- Fixed upright axle on which the hub of an eight-tool carousel turns.
- Datum: the top of the carriage plate, on the carousel's axis. The plate is 18.5 mm thick, with a 25 H7 bore and a 5 mm dowel that stands 8 mm up, 19 mm from the axis.
- Two 6006 bearings (30 mm bore, 13 wide, inner rings 38 mm outside) and an 80 mm spacer form a stack from 43 to 149 mm up. A 36 mm washer with an M10 screw clamps the inner rings from above. The hub is lowered over the top end with both bearings already in it.
- Room: a wheel with a 48 mm bore turns from 25 mm up. Below it, a crank sweeps to 40 mm from the axis.
- Loads: 52 N m from tools on one side, plus a 150 N push 292 mm up.
- The bearings are sealed against wood dust. Yearly need: 200.

Tipping governs this part: 52 N m + 150 N × 0.292 m = 96 N m at the carriage. A 50 mm collar stands on the plate, and a 24.99 mm foot centres it. An M10 screw from below, at 30 N m, pulls with about 15 kN and keeps the collar's face closed up to about 115 N m. The foot is 17.5 mm long, 1 mm short of the plate, so its washer pulls on the plate. A hole in the collar takes the dowel, which stops the shaft turning.

The collar ends 20 mm up, 5 mm under the wheel. A 36 mm shoulder continues through the wheel's bore and touches only the bearing's inner ring.

The lower seat is 30 mm, the upper 29.99, with a 29.4 mm waist between. The lower bearing therefore slides over the upper seat and fits tightest at its own. Bending stress there is 89 N m on a 30 mm section, about 34 MPa.

I turn it from C45 bar, blacken it, and grind both seats in one holding so that they share an axis.

The model, in CadQuery:

```python
"""Shaft. Origin: under the collar. The waist lets the lower bearing pass to its seat."""

from math import radians, tan
import cadquery as cq

EDGE = 0.5  # chamfer on the foot's end and on the collar's rims
SPIGOT_PLAY = 0.01
PITCH = {4: 0.7, 5: 0.8, 6: 1, 8: 1.25, 10: 1.5}
BEARING_BORE = 30
BEARING_W = 13
SPACER_L = 80
SHAFT_LEAD = 1.5
FOOT_D, FOOT_L, COLLAR_D, COLLAR_H, SHOULDER_D, WAIST_D = 25, 17.5, 50, 20, 36, 29.4
UPPER_SEAT_D = 29.99  # a sliding fit, so that the lower bearing passes it
BEARING_Z = (43, 43 + BEARING_W + SPACER_L)
STACK_TOP = BEARING_Z[1] + BEARING_W
WAIST_Z, WAIST_RAMP = (BEARING_Z[0] + BEARING_W + 2, BEARING_Z[1] - 2), 2
SHAFT_TOP, SHAFT_THREAD, SHAFT_DOWEL_R = STACK_TOP - 1, 22, 19
DOWEL_D = 5
DOWEL_DEPTH = 10
DOWEL_SLIP = DOWEL_D + 0.02


def drilled_depth(size, thread):
    return thread + 3 * PITCH[size]


def blind_hole(d, depth, tapped=False):
    """What a drill, or a drill and a tap, take out below z = 0."""
    r, deep = ((d - PITCH[d]) / 2, drilled_depth(d, depth)) if tapped else (d / 2, depth)
    hole = (
        cq.Workplane("XZ")
        .polyline([(0, 0), (r, 0), (r, -deep), (0, -deep - r / tan(radians(59)))])
        .close()
        .revolve(360, (0, 0), (0, 1))
    )
    if tapped:
        hole = hole.union(cq.Workplane("XY").circle(d / 2).extrude(-depth))
    return hole


foot, seat, waist, top = (FOOT_D - SPIGOT_PLAY) / 2, BEARING_BORE / 2, WAIST_D / 2, UPPER_SEAT_D / 2
lower, upper = WAIST_Z
shaft = (
    cq.Workplane("XZ")
    .polyline([
        (0, -FOOT_L), (foot, -FOOT_L), (foot, 0), (COLLAR_D / 2, 0), (COLLAR_D / 2, COLLAR_H),
        (SHOULDER_D / 2, COLLAR_H), (SHOULDER_D / 2, BEARING_Z[0]), (seat, BEARING_Z[0]), (seat, lower),
        (waist, lower + WAIST_RAMP), (waist, upper - WAIST_RAMP), (top, upper), (top, SHAFT_TOP), (0, SHAFT_TOP),
    ])
    .close()
    .revolve(360, (0, 0), (0, 1))
)
shaft = shaft.edges("%CIRCLE").edges(cq.selectors.RadiusNthSelector(-1)).chamfer(EDGE)  # both rims of the collar
shaft = shaft.faces("<Z").edges().chamfer(EDGE)
shaft = shaft.faces(">Z").edges().chamfer(SHAFT_LEAD)

tapped_hole = blind_hole(10, SHAFT_THREAD, tapped=True)
dowel_hole = blind_hole(DOWEL_SLIP, DOWEL_DEPTH)
shaft = (
    shaft
    .cut(tapped_hole.translate((0, 0, SHAFT_TOP)))
    .cut(tapped_hole.rotate((0, 0, 0), (1, 0, 0), 180).translate((0, 0, -FOOT_L)))
    .cut(dowel_hole.rotate((0, 0, 0), (1, 0, 0), 180).translate((0, SHAFT_DOWEL_R, 0)))
)

result = shaft
```
